This beam is the frame of a linear axis and spans supports 900 mm apart. It carries 2,370 N downward or sideways and may sag 0.5 mm. Datum: middle of the underside, x along, z up. End plates 80 mm wide close it at x = ±465. A 20 mm wide rail stands on it at z = 79.5, with sixteen M5 screws at 60 mm pitch from x = −450, into a 12 × 6 steel strip. A belt 32 wide and 4.5 thick returns lengthwise with its underside at z = 44.9; a new one is pushed in over sills at z = 43. Each end takes M8 screws 23.5 deep at y = ±20, z = 20, and 10 mm pins 43 deep at y = ±20, z = 60. A 15 mm barrel, 27 long plus an 8 wide tongue 1.5 high, crosses each pin from the side, 28 from the end. All four faces take M8 T-nuts in slots 40 apart. We need 200 a year.

Nearly everything here runs the full length, so I extrude it in 6063-T6; 186 m a year carries the cost of a die. An 80 × 80 section of about 145 cm⁴ sags 0.35 mm. The belt gets a tunnel 36 wide with its floor at z = 42.7, just under the sills, between two 1.8 mm webs that tie the upper core holes to the lower ones. A channel 12.6 × 6.4 holds the steel strip under the rail.

The top T-slots are 11.5 deep and the others 12.5: at 12.5 the top ones would touch the barrels' bores, and now 1 mm remains. A groove 8.3 wide in the profile takes each barrel's tongue. After sawing, the rail's seat is milled 0.5 deep and 20.1 wide, and the ends and cross bores are machined. A 38 × 19 opening in one lower side slot lets T-nuts in once the ends are closed.

The model, in build123d:

```python
"""Beam."""

import math
from build123d import *

STROKE = 600
WIDTH = 80
PULLEY_Z = 81
EDGE = 0.5  # broken edges and lead-ins
TAP_DRILL = {4: 3.3, 5: 4.2, 6: 5.0, 8: 6.8, 10: 8.5}
CLEARANCE = {3: 3.4, 4: 4.5, 5: 5.5, 6: 6.6, 8: 9.0}
HSS_POINT = 118
WINDOW_H = 9
WINDOW_OFFSET = 33.5
FOOT_SCREW = 8
BUMPER_L = 15
CARRIAGE_L = 300
BEAM_L = STROKE + CARRIAGE_L + 2 * BUMPER_L
BEAM_CORNER = 2
GRID = 20  # slots and core holes stand this far from the middle
T_OPENING, T_LIP, T_CHAMBER, T_EDGE = 10.2, 4.5, 20, 0.8
T_SHOULDER, T_DEPTH, T_TOP_DEPTH, T_CORNER = 8, 12.5, 11.5, 1.5  # the top slots leave a wall over the barrels
NUT_ENTRY_L, NUT_ENTRY_W, NUT_ENTRY_CORNER = 38, 19, 5.5  # lets T-nuts into the lower slot; it is on the rear side
CORE_D = TAP_DRILL[FOOT_SCREW]
CORE_THREAD = 26
BOSS, PIN_BOSS, BOSS_CHAMFER, CORNER_VOID, VOID_CORNER = 7, 6.4, 4, 4, 1
SKIN, SLOT_WALL, WEB, WEB_FILLET, DIE_FILLET = 3, 2.4, 1.8, 1.5, 0.4
TUNNEL_W, TUNNEL_DROP = 36, 0.3  # carries the belt's end from window to window, just under their sills
TUNNEL_FLOOR = PULLEY_Z - WINDOW_OFFSET - WINDOW_H / 2 - TUNNEL_DROP
STRIP_WAY_W, STRIP_WAY_H, LEDGE_GAP, LEDGE_T = 12.6, 6.4, 7, 1.8
RAIL_SEAT_W, RAIL_SEAT_DEPTH = 20.1, 0.5
BARREL_D = 15
BARREL_FROM_END = 28
BARREL_L = 27
BARREL_FLOOR = 2
TONGUE_GROOVE_W = 8.3
TONGUE_GROOVE_DEPTH = 2.5
PIN_D = 10
PIN_DRILLED = 46
RAIL_PITCH = 60
RAIL_HOLES = 16
RAIL_SCREW = 5
RAIL_X = [(k - (RAIL_HOLES - 1) / 2) * RAIL_PITCH for k in range(RAIL_HOLES)]
BELOW = (Align.CENTER, Align.CENTER, Align.MAX)


def tan(degrees):
    return math.tan(math.radians(degrees))


def mirrored(half):
    """A whole outline from its right half."""
    return half + [(-u, v) for u, v in reversed(half)]


def half_section(points):
    """A closed outline of (radius, z) points, to be revolved about Z."""
    with BuildSketch(Plane.XZ) as section:
        with BuildLine():
            Polyline(*points, close=True)
        make_face()
    return section.sketch


def drilled_hole(d, depth):
    """The room of a plain blind hole with a lead-in."""
    with BuildPart() as hole:
        revolve(half_section([(0, 0), (d / 2 + EDGE, 0), (d / 2, -EDGE), (d / 2, -depth), (0, -depth - d / 2 / tan(HSS_POINT / 2))]), Axis.Z)
    return hole.part


def facing(origin, normal):
    return Plane(origin=origin, z_dir=normal).location


def t_slot(depth):
    """A slot in the upper face, about the beam's middle; its flanks slope at 45 degrees."""
    face = WIDTH / 2
    half = [(T_OPENING / 2 + T_EDGE, face), (T_OPENING / 2, face - T_EDGE), (T_OPENING / 2, face - T_LIP), (T_CHAMBER / 2, face - T_LIP),
            (T_CHAMBER / 2, face - T_SHOULDER), (T_CHAMBER / 2 + T_SHOULDER - depth, face - depth)]
    with BuildSketch() as slot:
        Polygon(*mirrored(half)[::-1], align=None)
        fillet(vertices().sort_by(Axis.Y)[:4], T_CORNER)
    return slot.sketch


def beam_section():
    """The extrusion about its middle. Two webs join the upper core holes to the lower ones, and the belt's floor joins the webs."""
    face = WIDTH / 2
    lip, floor, boss, roof = face - T_LIP, TUNNEL_FLOOR - face, GRID - BOSS, GRID - PIN_BOSS
    ledge, tunnel = lip - STRIP_WAY_H, TUNNEL_W / 2
    barrel_floor = face - BARREL_L - BARREL_FLOOR
    groove, above, below = barrel_floor + TONGUE_GROOVE_DEPTH, GRID + TONGUE_GROOVE_W / 2, GRID - TONGUE_GROOVE_W / 2
    neck = STRIP_WAY_W / 2 + ledge - LEDGE_T - above
    upper = [(STRIP_WAY_W / 2, lip), (STRIP_WAY_W / 2, ledge), (LEDGE_GAP / 2, ledge), (LEDGE_GAP / 2, ledge - LEDGE_T),
             (STRIP_WAY_W / 2, ledge - LEDGE_T), (neck, above), (groove, above), (groove, below), (barrel_floor, below),
             (barrel_floor, roof), (tunnel, roof), (tunnel, floor)]
    arm = GRID - T_CHAMBER / 2 - SLOT_WALL
    slope = GRID - T_CHAMBER / 2 + face - T_SHOULDER - SLOT_WALL * math.sqrt(2)
    side = [(tunnel + WEB, -boss), (slope - boss, -boss), (slope - arm, -arm), (face - SKIN, -arm),
            (face - SKIN, arm), (slope - arm, arm), (slope - roof, roof), (tunnel + WEB, roof)]
    lower = [(tunnel, floor - WEB), (tunnel, -boss), (boss + BOSS_CHAMFER, -boss), (boss, -boss - BOSS_CHAMFER),
             (boss, boss - slope), (arm, arm - slope), (arm, SKIN - face)]
    with BuildSketch() as tunnel_void:
        Polygon(*mirrored(upper)[::-1], align=None)
        fillet(vertices(), DIE_FILLET)
    with BuildSketch() as lower_void:
        Polygon(*mirrored(lower)[::-1], align=None)
        fillet(vertices().filter_by_position(Axis.Y, -boss - EDGE, -boss + EDGE), DIE_FILLET)
        fillet(vertices().filter_by(lambda corner: abs(corner.Y + boss) > EDGE), WEB_FILLET)
    with BuildSketch() as side_voids:
        Polygon(*side, align=None)
        fillet(vertices(), WEB_FILLET)
        mirror(about=Plane.YZ)
    with BuildSketch() as section:
        RectangleRounded(WIDTH, WIDTH, BEAM_CORNER)
        for turn in range(0, 360, 90):
            with Locations(Rot(0, 0, turn)), Locations((-GRID, 0), (GRID, 0)):
                add(t_slot(T_DEPTH if turn else T_TOP_DEPTH), mode=Mode.SUBTRACT)
        add([tunnel_void.sketch, lower_void.sketch, side_voids.sketch], mode=Mode.SUBTRACT)
        with GridLocations(2 * GRID, 2 * GRID, 2, 2):
            Circle(CORE_D / 2, mode=Mode.SUBTRACT)
        with GridLocations(WIDTH - 2 * T_LIP, WIDTH - 2 * T_LIP, 2, 2):
            RectangleRounded(CORNER_VOID, CORNER_VOID, VOID_CORNER, mode=Mode.SUBTRACT)
    return section.sketch


with BuildPart() as beam:
    with BuildSketch(Plane.YZ):
        with Locations((0, WIDTH / 2)):
            add(beam_section())
    extrude(amount=BEAM_L / 2, both=True)
    # Seat and screw holes of the rail
    with Locations((0, 0, WIDTH)):
        Box(BEAM_L, RAIL_SEAT_W, RAIL_SEAT_DEPTH, align=BELOW, mode=Mode.SUBTRACT)
    with Locations(*[(x, 0, WIDTH) for x in RAIL_X]):
        Cylinder(CLEARANCE[RAIL_SCREW] / 2, T_LIP + EDGE, align=BELOW, mode=Mode.SUBTRACT)
    # Entry for T-nuts
    with BuildSketch(Plane.XZ.offset(-WIDTH / 2)):
        with Locations((0, WIDTH / 2 - GRID)):
            RectangleRounded(NUT_ENTRY_L, NUT_ENTRY_W, NUT_ENTRY_CORNER)
    extrude(amount=T_LIP + EDGE, mode=Mode.SUBTRACT)
    for end in (-1, 1):
        for side in (-1, 1):
            # Lower core holes tapped, upper ones reamed for the connector pins, cross bores for their barrels
            with Locations(facing((end * BEAM_L / 2, side * GRID, WIDTH / 2 - GRID), (end, 0, 0))):
                Cylinder(FOOT_SCREW / 2, CORE_THREAD, align=BELOW, mode=Mode.SUBTRACT)
            with Locations(facing((end * BEAM_L / 2, side * GRID, WIDTH / 2 + GRID), (end, 0, 0))):
                add(drilled_hole(PIN_D, PIN_DRILLED), mode=Mode.SUBTRACT)
            with Locations(facing((end * (BEAM_L / 2 - BARREL_FROM_END), side * WIDTH / 2, WIDTH / 2 + GRID), (0, side, 0))):
                Cylinder(BARREL_D / 2, BARREL_L, align=BELOW, mode=Mode.SUBTRACT)

result = beam.part
```
